Every digit of a prosthetic hand has a steel worm in a small aluminium bracket. This bearing carries each end of it, and the same piece also serves as the upper pivot of the thumb.

- Shaft: 2.5 mm, either a ground journal or a stock dowel pin.
- Seat: a 4.5 mm reamed hole, slotted along one side in the bracket. The slot is 2.6 mm wide, open to the limb's end, and on the side toward which the load presses the shaft. The limb there is 2.8 mm thick.
- The bearing goes in from outside, after the worm is in place, and must stay put.
- Load: about 450 N across the shaft while a finger carries 32 kg, standing still. When turning, up to 470 rpm at far lower load.
- A 6 mm steel thrust washer runs against the inner end, and its rim overlaps the limb. While a finger carries 32 kg, the worm presses it outward with about 750 N.
- Greased at assembly.
- 2,750 a year.

One size for eleven places keeps stock simple. Since the shaft may be a stock dowel, the running play has to be in the bearing: the bore is 2.53 mm. Pressed into the thumb's full ring, it closes by about 0.012 mm, which still leaves 0.010 mm of play on the largest dowel, 2.508 mm.

The outside is 4.53 mm, a 0.03 mm press fit in the 4.5 mm seat. The first 0.4 mm tapers from 4.2 mm, so the bush finds its hole and starts straight. The seat is slotted and grips less than a full ring, so retaining compound backs up the press fit.

The length is 2.8 mm, the full thickness of the limb. The carried load then gives 450 / (2.5 × 2.8) = 64 MPa, which hard phosphor bronze stands at rest. The load also bends the 1 mm wall across the 2.6 mm slot. As a beam built in at the slot's edges, it takes 450 × 2.6 / 8 = 146 N mm on 2.8 × 1² / 6 = 0.467 mm³, or 313 MPa, so the bar has to be of a hard temper that yields at 400 MPa or more. The inner end is square and flush, for the thrust washer. The slotted seat need not hold the 750 N of thrust alone: if the bush gives, the washer's rim passes the thrust to the limb, at about 72 MPa.

It is turned, reamed and parted off in one chucking, so bore and outside share one axis and two bushes line up across the bracket.

CAD program (CadQuery, mm):

```python
"""Bush."""

import cadquery as cq

JOURNAL_D = 2.5
BUSH_D = 4.5
BUSH_L = 2.8
RUN_FIT = 0.03


def turned(*profile):
    """A solid turned about Z from (radius, z) corners."""
    return cq.Workplane("XZ").polyline(profile).close().revolve(360, (0, 0), (0, 1))


BUSH_BORE = JOURNAL_D + RUN_FIT  # the play is in the bore, since the bush also runs on a stock dowel
BUSH_PROFILE = [(BUSH_D / 2 - 0.15, 0), (BUSH_D / 2 + 0.015, 0.4), (BUSH_D / 2 + 0.015, BUSH_L)]

result = turned((BUSH_BORE / 2, 0), *BUSH_PROFILE, (BUSH_BORE / 2, BUSH_L))
```
